Design the nut that turns a screw's rotation into the push that tips a toy truck's bed.

It sits on the foot of a steel tube, 5 mm outside with a 0.4 mm wall. Four 1.5 mm holes go through the tube's wall, 2 mm from its foot. The far end of the tube is held against turning. The screw is steel, 3.5 mm with 0.8 mm pitch, and passes up inside the tube.

Nut and tube slide in a housing whose bore narrows from 11.5 mm at the lower end to 10.4 mm at the upper. There are 52.3 mm between the housing's end stops, and the stroke is 40.5 mm.

Force on the tube reaches 60 N in push or pull, with 23 N mm of torque from the screw. The screw turns at 130 rpm in short runs. The joint with the tube is never undone. Quantity: 40,000 a year.

The stops leave 52.3 − 40.5 = 11.8 mm for the nut, so it is 11 mm long. I split that into 7 mm of thread, nearly nine turns, and a 4 mm socket round the tube.

Acetal runs well on steel, and it can be moulded straight onto the tube. The plastic flows into the four holes and locks there, so the joint needs no glue or pin. A push lands on the tube's end. A pull shears four plugs of 1.8 mm² each, at about 8.5 MPa for 60 N. The same plugs stop the nut from turning on the tube.

The inside of the tube stays open, so the screw can pass. The outside is 10.2 mm at most, which still slides where the housing narrows to 10.4 mm, and leaves a 2.6 mm wall round the tube. The screw's hole is cored in the mould and tapped afterwards.

The model, in CadQuery:

```python
"""Actuator nut. Moulded over the rod's foot."""

import math
import cadquery as cq

DRAFT = 0.6  # degrees
SLOPE = math.tan(math.radians(DRAFT))
SCREW = {"d": 3.5, "pitch": 0.8, "flats": 5.5, "from": 23.9, "neck": 26.6, "thread": 27.4, "to": 77}  # No. 6-32 UNC
NUT = {"d": 10.2, "long": 11, "thread": 7}
ROD = {"d": 5, "wall": 0.4, "long": 51.4}
ROD_HOLE = (1.5, 2)  # across each end: diameter, from the end


def cylinder(d, z, long):
    """A round core along z, from z upwards."""
    return cq.Workplane("XY", origin=(0, 0, z)).circle(d / 2).extrude(long)


def pin(plane):
    """A round pin across the rod, through its holes."""
    return (
        cq.Workplane(plane, origin=(0, 0, NUT["thread"] + ROD_HOLE[1]))
        .circle(ROD_HOLE[0] / 2)
        .extrude((ROD["d"] + 1) / 2, both=True)
    )


bore = SCREW["d"]

# widest at the end of the thread, with draft both ways
nut = (
    cq.Workplane("XZ")
    .polyline([
        (0, 0),
        (NUT["d"] / 2 - SLOPE * NUT["thread"], 0),
        (NUT["d"] / 2, NUT["thread"]),
        (NUT["d"] / 2 - SLOPE * (NUT["long"] - NUT["thread"]), NUT["long"]),
        (0, NUT["long"]),
    ])
    .close()
    .revolve(360, (0, 0, 0), (0, 1, 0))
    .cut(cylinder(bore, 0, NUT["thread"]))
    .cut(cylinder(ROD["d"], NUT["thread"], NUT["long"]))
    .union(pin("YZ").union(pin("XZ")))  # runs into the rod's holes
    .cut(cylinder(ROD["d"] - 2 * ROD["wall"], NUT["thread"], NUT["long"]))
)

result = nut
```
